- Job: closes the opening through which a worm gearbox's wheel goes in, and carries one output bearing. It also serves as a mounting face.
- Datum: output axis; z outward from the wheel's mid-plane.
- Housing: flat joint at z 39, bore Ø110 H8 open inward to z 30; eight tapped M6 holes, 10.5 deep, on Ø128, the first 22.5° from vertical.
- Bearing: cup Ø68 x 14.5, outer face at z 45, with a 1.5 shim behind it.
- Seal: 40 x 62 x 7, flush at z 56.
- Machine: face at z 53, recess Ø75 over a 3 mm spigot, eight M8 screws on Ø90, the first at 22.5°.
- The wheel turns inside, up to Ø105 and z 15, on a hub of Ø48 that ends at z 26.
- Loads: 8.7 kN radial at the bearing, 2.7 kN outward along the axis (the tapered bearing's own thrust under that load); 3.5 kN outward when the far bearing carries the 8.7 kN instead (its 2.7 kN comes through the shaft, and the wheel's 0.74 kN can add to it); 125 Nm when mounted by this face.
- Hot oil inside at up to 0.3 bar; no leaks.
- Quantity: 10,000 a year.

Wheel alignment depends on the bearing seat running true to the 110 bore. Spigot and seat are therefore turned in one clamping, on a die casting in aluminium A380.

The M6 circle of 128 is almost as wide as the 130 round rim, so the screws need more metal. Four arms, 64 wide and reaching 66 from the axis, carry two screws each. Counterbores leave 3 under the heads.

The joint seats metal to metal, so the shim alone sets the bearing. The seal is an O-ring in the spigot: a cord of 2 in 1.55 of radial room is squeezed by about 23%.

The M8 holes are tapped 15 deep and stay blind. About 2.8 of metal is left between their points and the cores from inside, so oil can't creep out along the screws. Pockets between the bearing ring and the screw bosses keep the walls even for casting.

The model, in CadQuery:

```python
"""Side cover."""

from math import cos, radians, sin, tan
import cadquery as cq

BEARING = (40, 68, 19, 14.5)
SEAL = (40, 62, 7)
SEAT_R, SEAL_R = (part[1] / 2 for part in (BEARING, SEAL))  # H7 for bearings, H8 for seals
M6_CLEAR = 6.6
M6_COUNTERBORE = 11
SPIGOT_PLAY, COVER_PLAY = 0.02, 0.035  # a side: h8, and f7 under the O-ring
STOCK = 0.5
DRAFT = 2
CORE_DRAFT = 1
OPENING_R = 55
SIDE, SPIGOT_R, SPIGOT_END, BOSS_R, LOBE_R, LOBE_WIDE = 53, 37.5, 56, 46, 52.5, 50
SIDE_CIRCLE_R, SIDE_HOLES, SIDE_TAP, SIDE_DRILL = 45, 8, 15, 17.5
SHOULDER, CAST_SHOULDER = 46.5, 46  # behind the output bearings
JOINT, COVER_R, COVER_RIM, CROSS, CROSS_WIDE, CROSS_FACE = 39, 65, 43, 66, 64, 46
NOTCH_WIDE, NOTCH_BACK = 35, 42
COVER_END = 30
GROOVE_R = 53.45
GROOVE_AT = 33
GROOVE_WIDE = 2.7
COVER_SCREW_R = 64
COVER_SCREW_SEAT = 42
SHAFT_END = 60


def slope(length, angle=CORE_DRAFT):
    return length * tan(radians(angle))


def polar(r, angle):
    return r * cos(radians(angle)), r * sin(radians(angle))


def hole_circle(r, count):
    """Evenly spaced places that straddle the centre lines."""
    return [polar(r, (k + 0.5) * 360 / count) for k in range(count)]


def turned(corners, at=((0, 0),)):
    """Revolves corners (r, z) about the vertical at each of the places."""
    solid = cq.Workplane("XZ").polyline(corners).close().revolve(360, (0, 0, 0), (0, 1, 0)).val()
    return cq.Workplane("XY").pushPoints(list(at)).eachpoint(lambda place: solid.moved(place))


def cone(r, start, end, draft, at=((0, 0),)):
    """A round boss or core that narrows from its start to its end."""
    return turned([(0, start), (r, start), (r - slope(abs(end - start), draft), end), (0, end)], at)


def tapped(face, places, d, pitch, tap, drill, point=20):
    """Tapped holes down from a height, with their core holes."""
    core = round(d - pitch, 1) / 2
    return turned([(0, face), (d / 2, face), (d / 2, face - tap), (core, face - tap), (core, face - drill),
                   (0, face - drill - slope(core, point))], places)


def lobes(grow):
    return (
        cq.Sketch()
        .rect(3 * LOBE_R, LOBE_WIDE + 2 * grow)
        .rect(LOBE_WIDE + 2 * grow, 3 * LOBE_R)
        .circle(LOBE_R + grow, mode="i")
        .circle(BOSS_R + grow)
        .clean()
    )


def side_boss(foot):
    """The four-lobed mounting face with its spigot, as cast."""
    top = SIDE + STOCK
    high = top - foot
    grow = slope(high)
    long, wide = 3 * LOBE_R, LOBE_WIDE + 2 * grow
    base = cq.Workplane("XY", origin=(0, 0, foot))
    return (
        base.rect(long, wide).extrude(high, taper=CORE_DRAFT)
        .union(cq.Workplane("XY", origin=(0, 0, foot)).rect(wide, long).extrude(high, taper=CORE_DRAFT))
        .intersect(cone(LOBE_R + grow, foot, top, CORE_DRAFT))
        .union(cone(BOSS_R + grow, foot, top, CORE_DRAFT))
        .union(cone(SPIGOT_R + STOCK, SIDE, SPIGOT_END + STOCK, DRAFT))
    )


def core_out(outline, inner_r, boss_r, start, end):
    """Pockets that leave even walls round a bore and a ring of bosses."""
    outline = (
        outline.circle(inner_r, mode="s")
        .push(hole_circle(SIDE_CIRCLE_R, SIDE_HOLES))
        .circle(boss_r, mode="s")
        .reset()
    )
    for k in range(SIDE_HOLES // 2):
        outline = outline.rect(2 * SIDE_CIRCLE_R, 2, angle=(k + 0.5) * 360 / SIDE_HOLES, mode="s")
    pockets = cq.Workplane("XY")
    for face in outline.clean().faces().vals():
        if face.Area() > 40:
            wire = face.outerWire().offset2D(-1.1)[0].offset2D(1.1)[0]
            pocket = cq.Workplane("XY").add(wire).toPending().extrude(end - start, taper=DRAFT)
            pockets = pockets.add(pocket.translate((0, 0, start)))
    return pockets


def core_side_boss(body, inside):
    holes = hole_circle(SIDE_CIRCLE_R, SIDE_HOLES)
    return (
        body.cut(cone(SEAT_R - 0.3, inside, CAST_SHOULDER, 1.5))
        .cut(cone(SEAL_R - 0.3, SPIGOT_END + STOCK, SHOULDER - 1, DRAFT))
        .cut(core_out(lobes(-3.5), SEAT_R + 3.3, 7, inside, SIDE - 4))
        .cut(cone(3.2, SIDE + STOCK, SIDE - SIDE_DRILL + 0.5, DRAFT, holes))
        .cut(cone(3.5, inside, SIDE - SIDE_DRILL - 4, 5, holes))
    )


def machine_side_boss(body, inside):
    """Side face, spigot, seats of seal and bearing with their lead-ins, and the ring of M8 holes."""
    spigot = SPIGOT_R - SPIGOT_PLAY
    return body.cut(
        turned([(0, inside - 1), (SEAT_R + slope(2.5, 30), inside - 1), (SEAT_R, inside + 1.5), (SEAT_R, SHOULDER), (SEAL_R, SHOULDER), (SEAL_R, SPIGOT_END - 0.5),
                (SEAL_R + 0.5, SPIGOT_END), (spigot, SPIGOT_END), (spigot, SIDE), (LOBE_R + 2, SIDE), (LOBE_R + 2, SHAFT_END), (0, SHAFT_END)])
    ).cut(tapped(SIDE, hole_circle(SIDE_CIRCLE_R, SIDE_HOLES), 8, 1.25, SIDE_TAP, SIDE_DRILL))


def side_cover_casting():
    back = JOINT - STOCK
    disc = (
        turned([(0, COVER_END - STOCK), (OPENING_R + 0.4, COVER_END - STOCK), (OPENING_R + 0.7, back), (COVER_R, back), (COVER_R - 0.3, COVER_RIM), (0, COVER_RIM)])
        .faces(">Z").edges().fillet(1.5)
    )
    outline = (
        cq.Sketch()
        .rect(CROSS_WIDE, 2 * CROSS)
        .rect(2 * CROSS, CROSS_WIDE)
        .circle(LOBE_R)
        .clean()
        .vertices(">X or <X or >Y or <Y")
        .fillet(1.5)
        .reset()
    )
    cross = cq.Workplane("XY", origin=(0, 0, back)).placeSketch(outline).extrude(CROSS_FACE - back, taper=DRAFT)
    notch = (
        cq.Workplane("YX", origin=(LOBE_R - 2 + 20 / 2, 0, CROSS_FACE))
        .placeSketch(cq.Sketch().rect(NOTCH_WIDE, 20).vertices().fillet(1.5).reset())
        .extrude(CROSS_FACE - NOTCH_BACK, taper=3)
    )
    # rounded ridge in the notch
    ridge = (
        cq.Workplane(cq.Plane((0, 0, CROSS_FACE - 9.2), (0, *polar(1, 30)), (0, *polar(1, -60))))
        .polyline([(5, LOBE_R - 3), (9, LOBE_R - 3), (9, 59), (5, 59.5)])
        .close()
        .revolve(120, (0, 0, 0), (0, 1, 0))
    )
    body = (
        disc.union(cross)
        .cut(notch)
        .union(ridge)
        .union(side_boss(NOTCH_BACK))
        .cut(core_out(cq.Sketch().circle(OPENING_R - 4), SEAT_R + 3.1, 6.8, COVER_END - STOCK, CROSS_FACE - 4))
    )
    return core_side_boss(body, COVER_END - STOCK)


casting, spigot = side_cover_casting(), OPENING_R - COVER_PLAY
cover = casting.cut(
    turned([(0, COVER_END), (spigot - 0.5, COVER_END), (spigot, COVER_END + 0.5), (spigot, GROOVE_AT), (GROOVE_R, GROOVE_AT), (GROOVE_R, GROOVE_AT + GROOVE_WIDE),
            (spigot, GROOVE_AT + GROOVE_WIDE), (spigot, JOINT), (2 * CROSS, JOINT), (2 * CROSS, 0), (0, 0)])
)
cover = machine_side_boss(cover, COVER_END)
cover = (
    cover.copyWorkplane(cq.Workplane("XY", origin=(0, 0, CROSS_FACE)))
    .pushPoints(hole_circle(COVER_SCREW_R, SIDE_HOLES))
    .cboreHole(M6_CLEAR, M6_COUNTERBORE, CROSS_FACE - COVER_SCREW_SEAT)
)

result = cover
```
